This plate closes the top of a quadcopter's frame and carries its electronics. Datum: the craft's centre, nose forward.

- Four arms, 8 mm wide, lie under it on the diagonals. Each is held by M2 screws at 9 and 23 mm into press nuts with a 3.05 mm shank, 1.4 mm long.
- Four posts with the same shank stand 18.0 mm out at front, rear, left and right.
- An 8 x 1 mm battery strap passes down at 12 mm left and right and pulls with 8.8 N.
- A capacitor, 8 mm across, is tied on top from 30.5 to 42.5 mm behind the centre.
- The battery plug starts 56 mm behind the centre. Its leads are tied below the plate, their axis 2.2 mm under it. Unplugging may pull with 40 N.

Everything must stay light. The frame is sold at a low price, 5,000 a year.

Routed phenolic laminate, 1.5 mm thick, is cheap and just deeper than the press shanks. All twelve nut and post holes are 3.0 mm, which gives the 3.05 mm shanks their grip.

The outline follows the loads: a 31 mm square, lobes along the arms, and four 7 mm wide tabs for the posts. Two slots, 11 x 2.5 mm, pass the strap, and a 6 mm hole opens the middle.

A tail runs back to 56 mm for capacitor and plug. It narrows from 11 to 7 mm, and ends in a 12 mm paddle with an 8 mm neck that keeps the tie from sliding. A 40 N pull acts 2.95 mm below the plate's middle. In the 7 mm section that makes 118 / 2.63 = 45 MPa of bending and 4 MPa of tension, about half the laminate's strength. A sideways wrench on the plug is worse, so the user must hold its body.

CAD program (CadQuery, mm):

```python
"""Top plate. Its underside lies on z = 0 and the nose points to -y; left and right are as seen from ahead."""

import math
import cadquery as cq

NUT_HOLE = 3
ARM_ANGLES = (225, 315, 45, 135)  # front left, front right, rear right, rear left
PLATE_T = 1.5
ARM_WINDOW_R = 1.2
ARM_SCREWS = (9, 23)  # along the arm
TOP_LOBE_R = 4
TOP_WAIST = 15.5
PLATE_BLEND_R = 2
TAB_W, TAB_REACH, TAB_R = 7, 24, 1.5  # four tabs carry the stack posts
TAIL_ROOT_W, TAIL_END, PADDLE_W, PADDLE_L, NECK_W, NECK_L = 11, 56, 12, 9, 8, 4.6  # the tail carries capacitor and battery plug, between the rear propellers
PLATE_WINDOW_D = 6
STRAP_X = 12
SLOT_W = 2.5
SLOT_L = 11
EDGE = 0.2
STACK = 25.5
STACK_R = STACK / math.sqrt(2)
CAP_Y = 30.5
PLUG_TIE_Y = TAIL_END - PADDLE_L / 2


def polar(r, angle, across=0, z=0):
    """The point r along a direction and across to its left."""
    c, s = math.cos(math.radians(angle)), math.sin(math.radians(angle))
    return (r * c - across * s, r * s + across * c, z)


def concave(edge):
    """The inside corners of the outline: around the waist, and where the tail meets its paddle."""
    c = edge.Center()
    x, y = abs(c.x), abs(c.y)
    at_waist = abs(max(x, y) - TOP_WAIST) < 1e-3
    at_paddle = math.hypot(x - TAB_W / 2, c.y - (TAIL_END - PADDLE_L)) < 1e-3
    return at_waist or at_paddle


def both_sides(half):
    return [*half[1:-1], *((-x, y) for x, y in half[-2:0:-1])]


def frame_screws():
    return [polar(r, a)[:2] for a in ARM_ANGLES for r in ARM_SCREWS]


def stack_screws():
    return [polar(STACK_R, a)[:2] for a in (0, 90, 180, 270)]


def rounded_plate(points, width, length, radius):
    return (
        cq.Workplane("XY")
        .pushPoints(points)
        .box(width, length, PLATE_T, centered=(True, True, False))
        .edges("|Z")
        .fillet(radius)
    )


sheet = cq.Workplane("XY").rect(2 * TOP_WAIST, 2 * TOP_WAIST).extrude(PLATE_T)
for turn in (45, 135):
    sheet = sheet.union(
        cq.Workplane("XY")
        .slot2D(2 * ARM_SCREWS[1] + 2 * TOP_LOBE_R, 2 * TOP_LOBE_R, turn)
        .extrude(PLATE_T)
    )

sheet = sheet.union(rounded_plate([(0, 0)], 2 * TAB_REACH, TAB_W, TAB_R))
sheet = sheet.union(rounded_plate([(0, 0)], TAB_W, 2 * TAB_REACH, TAB_R))

tail = (
    cq.Workplane("XY")
    .polyline(both_sides(((0, 0), (TAIL_ROOT_W / 2, 0), (TAIL_ROOT_W / 2, STACK_R), (TAB_W / 2, CAP_Y), (TAB_W / 2, PLUG_TIE_Y), (0, 0))))
    .close()
    .extrude(PLATE_T)
)
paddle = rounded_plate([(0, PLUG_TIE_Y)], PADDLE_W, PADDLE_L, EDGE * 2)
sheet = sheet.union(tail).union(paddle)

sheet = sheet.edges("|Z").filter(concave).fillet(PLATE_BLEND_R)

screws = (
    cq.Workplane("XY")
    .pushPoints(frame_screws() + stack_screws())
    .circle(NUT_HOLE / 2)
    .extrude(PLATE_T)
)
straps = (
    cq.Workplane("XY")
    .pushPoints([(-STRAP_X, 0), (STRAP_X, 0)])
    .slot2D(SLOT_L, SLOT_W, 90)
    .extrude(PLATE_T)
)
window = cq.Workplane("XY").circle(PLATE_WINDOW_D / 2).extrude(PLATE_T)
neck_x = (NECK_W + PADDLE_W) / 2
necks = rounded_plate([(-neck_x, PLUG_TIE_Y), (neck_x, PLUG_TIE_Y)], PADDLE_W, NECK_L, ARM_WINDOW_R)

result = sheet.cut(screws).cut(straps).cut(window).cut(necks)
```
